A push solenoid closes the pinch roller of a band feed, and this arm turns its push into torque on the roller's lever. Take the lever's pivot as datum: a 14 mm bush that stands 4.7 mm proud of the lever's front face, where the arm lies. The lever slopes 17° down to the right and has M5 threads 14 and 53 mm along it. The solenoid's 8 mm plunger pushes horizontally to the left, 151 mm below the pivot, with 150 N halfway through its 4 mm stroke; 1.7 mm of that stroke is to spare when the rollers grip, so the arm may not bend by more than 0.5 mm. The deck is 176 mm below the pivot. The yearly number is 1,500.

An L-shaped flat plate does this: one leg hangs plumb to the solenoid, the other follows the lever at 17°. It is 4 mm S235, within the 4.7 mm that the bush leaves, laser cut, drilled and zinc plated.

Both legs are 24 mm wide with round ends. Stiffness settles the width: the hanging leg bends 150 × 151³ / (3 × 210,000 × 4,608) = 0.18 mm, well inside 0.5 mm. Beside the bush hole the stress is 150 × 151 / 299 = 76 MPa, against a yield of 235 MPa.

The leg ends 166 mm below the pivot, so the plunger meets a straight edge and 10 mm stays free above the deck.

The bush hole is 14.5 mm, 0.25 mm clear all round, because the lever runs on the bush and the arm shouldn't. The two 5.3 mm screw holes fit M5 closely and locate the arm.

The part in CadQuery (millimetres):

```python
"""Pinch arm. Hangs plumb from the lever's pivot; the solenoid pushes its foot."""

import cadquery as cq

FEED_SLOPE = 17
LEVER_PIVOT = 74
LEVER_SCREWS = (88, 127)
BUSH_D = 14
PINCH_ARM_L = 150
PINCH_ARM_W = 24
PINCH_ARM_T = 4

lever = cq.Workplane("XY").transformed(rotate=(0, 0, -FEED_SLOPE))
lever_reach = LEVER_SCREWS[1] - LEVER_PIVOT

hanging_arm = (
    cq.Workplane("XY")
    .pushPoints([(0, -PINCH_ARM_L / 2 - 2)])
    .slot2D(PINCH_ARM_L + 4 + PINCH_ARM_W, PINCH_ARM_W, 90)
    .extrude(PINCH_ARM_T)
)
lever_arm = (
    lever.pushPoints([(lever_reach / 2, 0)])
    .slot2D(lever_reach + PINCH_ARM_W, PINCH_ARM_W)
    .extrude(PINCH_ARM_T)
)
bush_hole = lever.circle(BUSH_D / 2 + 0.25).extrude(PINCH_ARM_T)
screw_holes = (
    lever.pushPoints([(x - LEVER_PIVOT, 0) for x in LEVER_SCREWS])
    .circle(5.3 / 2)
    .extrude(PINCH_ARM_T)
)

result = hanging_arm.union(lever_arm).cut(bush_hole).cut(screw_holes)
```
